A lamp column, 180 mm across, rises through the top of a round robot; the part closes the cabinet around it. Heights are from the floor. The cabinet's wall ends at 1,165.5 with a radius of 220 mm. The top deck lies at 1,130 and offers four M4 threads for posts, 104 mm from the axis on the diagonals. Screw heads reach 1,168 high at 168 mm from the axis. At the front, a console about 235 mm wide reaches back to 175 mm from the axis. When the column is down, its head's flat underside stops at 1,160, and a wiper, ring and safety mat, 5.5 mm thick together, must fit beneath it. The mat's 3 mm lead goes down 104 mm ahead of the axis. It has to shed daily wiping. 300 a year.

The head needs a hollow and the screw heads need a hump, so the cover is a dished ring. Its middle lies at 1,153 mm: with 5.5 mm of wiper, ring and mat on top, 1.5 mm remains under the lowered head. Farther out it rises to about 1,182 mm and passes some 10 mm over the screws, then falls to meet the cabinet's wall at 1,166.

One thermoformed sheet of ASA, 3 mm thick, makes that shape at 300 a year, as all its slopes open upward or outward. The column's hole, the console's notch and the rim are then routed.

The hole is 188 mm across. Its 4 mm gap keeps the hard edge off the moving column, and the wiper, 181 mm inside, narrows it to 0.5 mm. Four 5 mm holes take the screws into posts 20 mm tall, which carry the dish where hands press; a fifth lets the mat's lead through.

The cover does not shed what wiping leaves on its inner slope: the dish lies 29 mm below the hump and has no drain, so without a seal liquid would creep under the wiper and through the holes into the cabinet. A 3 mm bead of neutral-cure silicone sealant therefore joins wiper and ring to the dish all round their 226 mm edge. The mat leaves the four screw heads open from above, so each is bedded on the ring in a dab of the same sealant. With the screws out, wiper, ring and mat lift with the cover, and the bead stays whole. The trough outside the bead then holds some 12 ml up to the bead's top, which the cloth must take up, as it still cannot run off. The bead does not close the 0.5 mm round the column, where liquid can still run down into the cabinet, so column and mat must be wiped with a damp cloth, never a dripping one.

The model, in FreeCAD:

```python
"""Shoulder cover."""

import math
import FreeCAD as App
import Part
from FreeCAD import Vector


def around(place, *bearings):
    return [App.Rotation(Vector(0, 0, 1), bearing).multVec(place) for bearing in bearings]


WALL = 3
CABINET_R = 220
SEAM_Z = 1166
SHOULDER_Z = 1182
DISH_Z = 1153
SHOULDER_LINE = [(CABINET_R, SEAM_Z), (CABINET_R, 1177, 10), (165, SHOULDER_Z + 1, 30), (118, DISH_Z, 8), (0, DISH_Z)]
NOSE_ROOT_Y = -187
NOSE_HALF = 114
NOSE_SIDE_DRAFT = 15
CONSOLE_BACK_Y = -173.5
TOP = (1124, 1130)
COLUMN_R = 90
MAT_LEAD = Vector(0, -104, TOP[1])
SHOULDER_POSTS = around(Vector(0, -104, TOP[1]), 45, 135, 225, 315)


def outline(points):
    """A closed face in XY through (u, v) or, where the corner is rounded, (u, v, radius)."""
    corners = [Vector(point[0], point[1], 0) for point in points]
    ends = []
    for i, (u, v, *radius) in enumerate(points):
        corner = corners[i]
        if not radius:
            ends.append((corner, None, corner))
            continue
        r = radius[0]
        back = (corners[i - 1] - corner).normalize()
        ahead = (corners[(i + 1) % len(corners)] - corner).normalize()
        half = back.getAngle(ahead) / 2
        start = corner + back * (r / math.tan(half))
        middle = corner + (back + ahead).normalize() * (r / math.sin(half) - r)
        end = corner + ahead * (r / math.tan(half))
        ends.append((start, middle, end))
    edges = []
    for i, (start, middle, end) in enumerate(ends):
        edges.append(Part.LineSegment(ends[i - 1][2], start).toShape())
        if middle:
            edges.append(Part.Arc(start, middle, end).toShape())
    return Part.Face(Part.Wire(edges))


def headings(line):
    ways = [Vector(b[0] - a[0], b[1] - a[1], 0).normalize() for a, b in zip(line, line[1:])]
    return zip(line, [ways[0], *ways], [*ways, ways[-1]])


def inset(line, wall):
    """The line that runs one wall to the left of the given one."""
    points = []
    for (u, v, *radius), before, after in headings(line):
        shift = Vector(-before.y - after.y, before.x + after.x, 0) * (wall / (1 + before.dot(after)))
        points.append((u + shift.x, v + shift.y, *(r - math.copysign(wall, before.cross(after).z) for r in radius)))
    return points


def walled(line, wall):
    face = outline(line + inset(line, wall)[::-1])
    return face.rotated(Vector(0, 0, 0), Vector(1, 0, 0), 90)


def barrel(d, z0, z1, place=Vector(0, 0, 0)):
    return Part.makeCylinder(d / 2, z1 - z0, place + Vector(0, 0, z0))


def console_notch():
    half = [(NOSE_HALF + 1 + (y - NOSE_ROOT_Y) * math.tan(math.radians(NOSE_SIDE_DRAFT)), y, 3.2) for y in (-260, CONSOLE_BACK_Y)]
    face = outline(half + [(-u, v, r) for u, v, r in half[::-1]])
    return face.translated(Vector(0, 0, SEAM_Z - 1))


# the silicone round the wiper's edge and under the screw heads is left out
shoulder = walled(SHOULDER_LINE, WALL).revolve(Vector(0, 0, 0), Vector(0, 0, 1), 360)
shoulder = shoulder.cut(barrel(2 * COLUMN_R + 8, TOP[1], SHOULDER_Z))
shoulder = shoulder.cut(console_notch().extrude(Vector(0, 0, 30)))
for post in [*SHOULDER_POSTS, MAT_LEAD]:
    shoulder = shoulder.cut(barrel(5, 0, 40, post))

result = shoulder
Part.show(result)
```
